- Closes the back of a camera housing and keeps a 3.3 g camera from rattling in crashes.
- Datum: lens axis where it meets the housing's back plane; Y across, Z up.
- Two 1.2 × 5 thread-forming screws at y ±8.2, z 0, with 4 mm wanted in the housing.
- The camera's back lies flush with the plane, 8.4 mm wide, from z −1.3 to 3.8. Its front rests on ribs; tolerances may leave it slightly loose.
- Keep clear: a channel key at y 5, z 4.0 to 5.6, and wires 0.9 mm thick leaving at z −3.4 and lower.
- The housing swings between two cheeks 19.6 mm apart.
- 40,000 a year.

A flat PP bar can be both lid and spring. It is 1 mm thick, so the 5 mm screws keep 4 mm of thread in the housing. At 19.2 mm long it passes between the cheeks.

A bump 0.25 mm high in the middle presses on the camera's back and bows the bar by as much. Taken as a beam of 16.4 mm span and 5 × 1 mm section, with PP at 1,400 MPa, that needs 1.6 N with free ends and about 6 N with clamped ones. The stress stays below 16 MPa in the full section. Across the 1.5 mm screw holes, where 3.5 mm of width is left, clamped ends bring it to about 22 MPa, still under PP's yield of some 30 MPa. PP will relax, but the bump still takes up the play.

The bar is 5 mm high, so the wires pass below it and the channel key stays open above. A tab 7 mm wide rises another 2.4 mm over the camera's back and ends beside the key. With no undercuts, a plain two-plate mould makes it.

The model, in FreeCAD:

```python
"""Camera strap. The origin is the housing's pivot, with X forward along the lens; the brief's datum lies at x -4, z 2.6."""

import FreeCAD as App
import Part
from FreeCAD import Vector

MARK_DEPTH = 0.1
TAPPER_HOLE = 1.5
POD_BACK = -4
LENS_Z = 2.6
STRAP_SCREW_Y = 8.2
BACK_T, BACK_W, BACK_H, BACK_TAB_W, BACK_TAB_H, BACK_R = 1, 19.2, 5, 7, 2.4, 0.8
BUMP_D, BUMP_H = 3, 0.25  # on the strap, which bows by so much and holds the camera on its ribs

X_DIR = Vector(1, 0, 0)
STRAP_BACK = POD_BACK - BACK_T

strap = Part.makeBox(BACK_T, BACK_W, BACK_H, Vector(STRAP_BACK, -BACK_W / 2, LENS_Z - BACK_H / 2))
tab = Part.makeBox(BACK_T, BACK_TAB_W, BACK_H / 2 + BACK_TAB_H, Vector(STRAP_BACK, -BACK_TAB_W / 2, LENS_Z))
strap = strap.fuse(tab).removeSplitter()
corners = [e for e in strap.Edges if e.BoundBox.XLength > BACK_T / 2]
strap = strap.makeFillet(BACK_R, corners)

bump = Part.makeCone(BUMP_D / 2, BUMP_D / 2 - BUMP_H, BUMP_H, Vector(POD_BACK, 0, LENS_Z), X_DIR)
strap = strap.fuse(bump).removeSplitter()

holes = [
    Part.makeCylinder(TAPPER_HOLE / 2, BACK_T + 2, Vector(STRAP_BACK - 1, y, LENS_Z), X_DIR)
    for y in (-STRAP_SCREW_Y, STRAP_SCREW_Y)
]
mark = Part.makeCylinder(BUMP_D / 2, MARK_DEPTH, Vector(STRAP_BACK, 0, LENS_Z), X_DIR)
strap = strap.cut(holes + [mark])

result = strap
Part.show(result)
```
